A pool robot has to sink gently and land on its tracks, so it needs lift high up in both flanks. Design the block that gives it: at least 1.2 N of displaced water each, down to 4 m, for years in chlorinated water.

It stands on a flat ledge. The datum is the ledge's top, midway between two upright pegs that are 56 mm apart along the robot. The pegs are 4.2 mm thick at the root and 11.5 mm high. Inboard, an upright wall stands 19.5 mm from the datum. Outboard, the robot's skin is 28 mm away up to a height of 12 mm, then leans in and passes over the datum at a height of 60 mm. The skin closes over the block afterwards. Two per robot, 60,000 a year.

1.2 N of lift needs at least 122 cm³ of water displaced. A hollow box would fill at the first crack, so the block is solid closed-cell foam, foamed to shape in a two-plate mould that parts at the flat foot.

The section follows the room: 43.6 mm wide at the foot, nearly upright for 12 mm, then sloping on the outboard side to 13.2 mm at a height of 57 mm. The inboard face stays almost upright beside the wall. At 84 mm long the block displaces about 144 cm³, or 1.4 N, which leaves a margin for the foam's own weight. At 4 m the water presses on it with another 0.04 MPa. A soft foam, held up by little but the gas in its cells, could shrink there to about 104 cm³, or 1.0 N, which is too little. So the foam has to be a stiff one: expanded polypropylene of 60 g/l, which yields only at several times that pressure and stands chlorinated water. The block then weighs about 9 g, or 0.09 N.

Two holes of 4 mm, 56 mm apart and nearly 13 mm deep, press over the pegs. That grip only has to hold the block until the skin is on. All sides taper upward, so it leaves the mould without slides.

The model, in build123d:

```python
"""Float."""

from math import acos, radians, sin, tan
from build123d import *

DRAFT = 0.7
FLOAT_L = 84
FLOAT_PEG_Y = 28


def outline(points, on=Plane.XY):
    """A closed wire through the corners, each rounded by its third number."""
    spots, corners = [Vector(p[0], p[1]) for p in points], []
    for k, p in enumerate(points):
        a, b = (spots[k - 1] - spots[k]).normalized(), (spots[(k + 1) % len(spots)] - spots[k]).normalized()
        radius, half = p[2] if len(p) > 2 else 0, acos(max(-1, min(1, a.dot(b)))) / 2
        if radius:
            leg = radius / tan(half)
            corners.append([spots[k] + a * leg, spots[k] + (a + b).normalized() * (radius / sin(half) - radius), spots[k] + b * leg])
        else:
            corners.append([spots[k]])
    edges = []
    for this, following in zip(corners, corners[1:] + corners[:1]):
        this, following = ([on.from_local_coords(p) for p in c] for c in (this, following))
        if len(this) == 3:
            edges.append(Edge.make_three_point_arc(*this))
        edges.append(Edge.make_line(this[-1], following[0]))
    return Wire(edges)


def rect(x0, x1, y0, y1, radius=0):
    x0, x1, y0, y1 = *sorted((x0, x1)), *sorted((y0, y1))
    return [(x0, y0, radius), (x1, y0, radius), (x1, y1, radius), (x0, y1, radius)]


def pin(at, way, d, length, draft=DRAFT):
    """A round boss or hole that narrows from its root."""
    on = Plane(at, z_dir=way)
    return Solid.make_cone(d / 2, d / 2 - length * tan(radians(draft)), length, on) if draft else Solid.make_cylinder(d / 2, length, on)


UP = (0, 0, 1)
CUT = Mode.SUBTRACT

half = FLOAT_L / 2
rows = ((0, -18.6, 25, half), (12, -18.3, 24, half - 0.4), (57, -17.2, -4, half - 2))
with BuildPart() as block:
    add(Solid.make_loft([outline(rect(x0, x1, -y, y, 4), Plane.XY.offset(z)) for z, x0, x1, y in rows], ruled=True))
    add([pin((0, s * FLOAT_PEG_Y, -0.1), UP, 4, 13, 1) for s in (-1, 1)], mode=CUT)

result = block.part
```
